A tray in a rover's box carries its electrics. Coordinates in mm are from the battery's middle, x rearward, y right.

- It lies on two rails, 20 wide, at y = ±80. M4 screws come from below at (±99, ±80).
- Posts on the rails leave 262 fore and aft. The box is 512 wide.
- Battery: 2.85 kg. Cradle screws M4 at (±99, ±50); two 20 mm straps pass down at (±88.6, ±25).
- Other M4 screws from above: (-102, -185), (-102, -115), (-54, -179), (-54, -121), (-98, -206), (-50, -206), (76, 106), (76, 210), (22, 102), (22, 214).
- Circuit boards on M3 pillars: (47 ± 60, -153 ± 60) and (-56 ± 50, 158 ± 35).
- Rough ground shakes it. No nut can be held by hand once the tray is in.
- One a year.

With one tray to make and 30 openings to place, laser-cut sheet is the plain choice: 1.5 mm 5052-H32, which folds without cracking.

The tray is 244 x 444 mm, which passes between the posts and reaches the outermost screws. Beyond the rails it overhangs by 132 mm on each side, and flat sheet would flap there. I fold up the front and rear edges to 12 mm. These lips run the full width and stiffen both overhangs. The battery, much the heaviest load, sits between the rails.

Since no nut can be held by hand, the 18 M4 places are 5.4 mm holes for pressed-in nuts, and the eight pillars press into 4.2 mm holes. Four slots of 4 x 22 mm let the straps pass round battery and tray together, so the cradle's screws don't carry the battery's jolts alone.

The part in build123d (millimetres):

```python
"""Deck. Tray on the lower rails, for battery, switchgear and boards. Its underside is z = 0, and the battery's middle is at x = 234, y = 0."""

from build123d import *

RAIL_Y = 80
CLINCH_HOLE = 5.4
STANDOFF_HOLE = 4.2
DECK_X, DECK_L, DECK_W, DECK_T, DECK_R, DECK_LIP = 234, 244, 444, 1.5, 1.5, 12
DECK_BOLT_X = (135, 333)
BATTERY = (176, 130, 72)
CRADLE_SCREW = (99, 50)
STRAP_Y, STRAP_W, STRAP_T = 25, 20, 1.2
FUSE_XY = (132, -150)
FUSE_EAR = 35
FEED_FUSE_XY = (160, -206)
FEED_FUSE_EAR = 24
CONTACTOR_XY = (180, -150)
CONTACTOR_EAR = 29
COMPUTER_XY = (310, 158)
COMPUTER_EAR = 52
STAND_XY = (256, 158)
STAND_EAR = 56
BOARD_INSET = 5
POWER_BOARD_XY, POWER_BOARD = (281, -153), (130, 130)
CONTROL_BOARD_XY, CONTROL_BOARD = (178, 158), (110, 80)


def corners(x, y):
    return [(i * x, j * y) for i in (-1, 1) for j in (-1, 1)]


def folded(plane, points, thickness, radius):
    """Section of bent sheet. points: its inner face, running anticlockwise."""
    with BuildSketch(plane) as section:
        with BuildLine():
            FilletPolyline(*points, radius=radius)
            offset(amount=thickness, side=Side.RIGHT)
        make_face()
    return section.sketch


DECK_BOLTS = [(x, s * RAIL_Y) for x in DECK_BOLT_X for s in (-1, 1)]


def board_holes(size, centre=(0, 0)):
    return [(centre[0] + x, centre[1] + y) for x, y in corners(size[0] / 2 - BOARD_INSET, size[1] / 2 - BOARD_INSET)]


STANDOFFS = board_holes(POWER_BOARD, POWER_BOARD_XY) + board_holes(CONTROL_BOARD, CONTROL_BOARD_XY)
UNIT_SCREWS = [(DECK_X + x, y) for x, y in corners(*CRADLE_SCREW)] + [
    (x, y + s * ear) for (x, y), ear in ((FUSE_XY, FUSE_EAR), (CONTACTOR_XY, CONTACTOR_EAR), (COMPUTER_XY, COMPUTER_EAR)) for s in (-1, 1)] + [
    (FEED_FUSE_XY[0] + s * FEED_FUSE_EAR, FEED_FUSE_XY[1]) for s in (-1, 1)] + [(STAND_XY[0], STAND_XY[1] + s * STAND_EAR) for s in (-1, 1)]
STRAP_SLOTS = [(DECK_X + x, y) for x, y in corners(BATTERY[0] / 2 + STRAP_T / 2, STRAP_Y)]
STRAP_SLOT = (4, STRAP_W + 2)

front, rear = DECK_X - DECK_L / 2 + DECK_T, DECK_X + DECK_L / 2 - DECK_T
with BuildPart() as deck:
    extrude(folded(Plane.XZ, [(front, DECK_LIP), (front, DECK_T), (rear, DECK_T), (rear, DECK_LIP)], DECK_T, DECK_R), DECK_W / 2, both=True)
    with Locations(*DECK_BOLTS, *UNIT_SCREWS):
        Hole(CLINCH_HOLE / 2)
    with Locations(*STANDOFFS):
        Hole(STANDOFF_HOLE / 2)
    with BuildSketch():
        with Locations(*STRAP_SLOTS):
            RectangleRounded(*STRAP_SLOT, 1)
    extrude(amount=DECK_T, mode=Mode.SUBTRACT)

result = deck.part
```
